Under the turning plate of a wafer cassette elevator, a small toothed belt drives the lift's lead screw. It needs a cover against hands and loose cables, from below and, as far as removal allows, around. Positions are from the lead screw's axis and the plate's underside.

- The screw's pulley has 28 mm flanges; the screw ends 25 mm below the plate.
- The motor's pulley, 16 mm across, sits 48.6 mm behind and shifts 1 mm either way for belt tension.
- The plate, 9.5 mm thick, has two M4 threads 36 mm each side and 25 mm behind.
- A fixed plate lies 40.5 mm below. At one swing angle both threads can be reached past its edge. The cover must then come off without removing pulleys or fixed plate.
- It swings with the plate at 45°/s and carries no load.
- Cleanroom air, wiped with isopropanol.
- 200 a year are needed.

Removal decides the shape. A closed cup would have to drop 25 mm to clear the screw's end, and the fixed plate allows far less. So the cover has a gate in its front wall, 32 mm wide and open to the rim.

- The cup is 30.5 mm high, leaving 10 mm below. Dropped by 9 mm, it has the gate's sill 25.5 mm under the plate, 0.5 mm below the screw's end. It then slides off to the rear, and the 28 mm flanges pass with 2 mm each side.
- It is 88 mm across with 2.5 mm walls, centred between the M4 threads. The large pulley stays 2.5 mm inside the line of the wall, and the screw's end 3 mm above the floor.
- Solid bosses at the sides take the two long screws, with their heads sunk.

The price is that the front pulley stays exposed at the gate.

I mill it from solid aluminium 6061-T6 and anodise it; 200 a year wouldn't repay a mould.

The part in FreeCAD (millimetres):

```python
"""Belt cover. At two thirds of the swing both screws lie beyond the fixed plate; the cover then drops 9 and slides off, the pulleys passing through its gate.

It stands as fitted, z up and its front toward -y. The origin is in its lower face, midway between the screws:
25 behind the lead screw's axis and 30.5 below the turning plate's underside.
"""

import math

import FreeCAD as App
import Part
from FreeCAD import Vector

DOWN = Vector(0, 0, -1)
SIDES = (-1, 1)

CLEAR = {2.5: 2.9, 3: 3.4, 4: 4.5, 5: 5.5, 6: 6.6, 8: 9}
CAP_HEAD = {2.5: 4.5, 3: 5.5, 4: 7, 5: 8.5, 6: 10, 8: 13}
COUNTERBORE = {d: head + 1 for d, head in CAP_HEAD.items()}
COVER_D = 88
COVER_H = 30.5
COVER_WALL = 2.5
COVER_SCREW_X = 36
COVER_SINK = 4.4
COVER_GATE_W, COVER_SILL = 32, 14


def holes(shape, points, way, d, depth):
    return shape.cut([Part.makeCylinder(d / 2, depth, at, -way) for at in points])


def counterbored(shape, points, way, d, depth, sink):
    """Clearance holes for ISO 4762 heads."""
    shape = holes(shape, points, way, CLEAR[d], depth)
    return holes(shape, points, way, COUNTERBORE[d], sink)


def pocket_face(z):
    """The round inside of the cover, less a boss around each screw, with rounded corners."""
    inner_r = COVER_D / 2 - COVER_WALL
    boss_x = COVER_D / 2
    boss_r = COVER_D / 2 - COVER_SCREW_X + 6.5
    corner_r = 7

    # Centre of the corner arc, tangent to the wall and to the boss
    to_wall, to_boss = inner_r - corner_r, boss_r + corner_r
    x = (to_wall**2 - to_boss**2 + boss_x**2) / (2 * boss_x)
    centre = Vector(x, math.sqrt(to_wall**2 - x**2), 0)
    boss = Vector(boss_x, 0, 0)

    on_wall = centre * (inner_r / to_wall)
    on_boss = boss + (centre - boss) * (boss_r / to_boss)
    outward = (on_wall - centre) + (on_boss - centre)
    on_corner = centre + outward * (corner_r / outward.Length)

    edges = []
    for side in SIDES:
        # The second half is the first one turned by 180 degrees
        def at(px, py):
            return Vector(side * px, side * py, z)

        arcs = [
            (at(-on_wall.x, on_wall.y), at(0, inner_r), at(on_wall.x, on_wall.y)),
            (at(on_wall.x, on_wall.y), at(on_corner.x, on_corner.y), at(on_boss.x, on_boss.y)),
            (at(on_boss.x, on_boss.y), at(boss_x - boss_r, 0), at(on_boss.x, -on_boss.y)),
            (at(on_boss.x, -on_boss.y), at(on_corner.x, -on_corner.y), at(on_wall.x, -on_wall.y)),
        ]
        edges += [Part.Arc(*points).toShape() for points in arcs]
    return Part.Face(Part.Wire(edges))


screws = [Vector(side * COVER_SCREW_X, 0, 0) for side in SIDES]

cover = Part.makeCylinder(COVER_D / 2, COVER_H)
cover = cover.makeFillet(2, [e for e in cover.Edges if e.CenterOfMass.z < 0.01])
cover = cover.cut(pocket_face(COVER_WALL).extrude(Vector(0, 0, COVER_H)))

gate = Part.makeBox(
    COVER_GATE_W,
    COVER_D / 2 + 1,
    COVER_H - COVER_SILL + 1,
    Vector(-COVER_GATE_W / 2, -COVER_D / 2 - 1, COVER_SILL),
)
cover = cover.cut(gate)
cover = counterbored(cover, screws, DOWN, 4, COVER_H, COVER_SINK)

result = cover.removeSplitter()
Part.show(result)
```
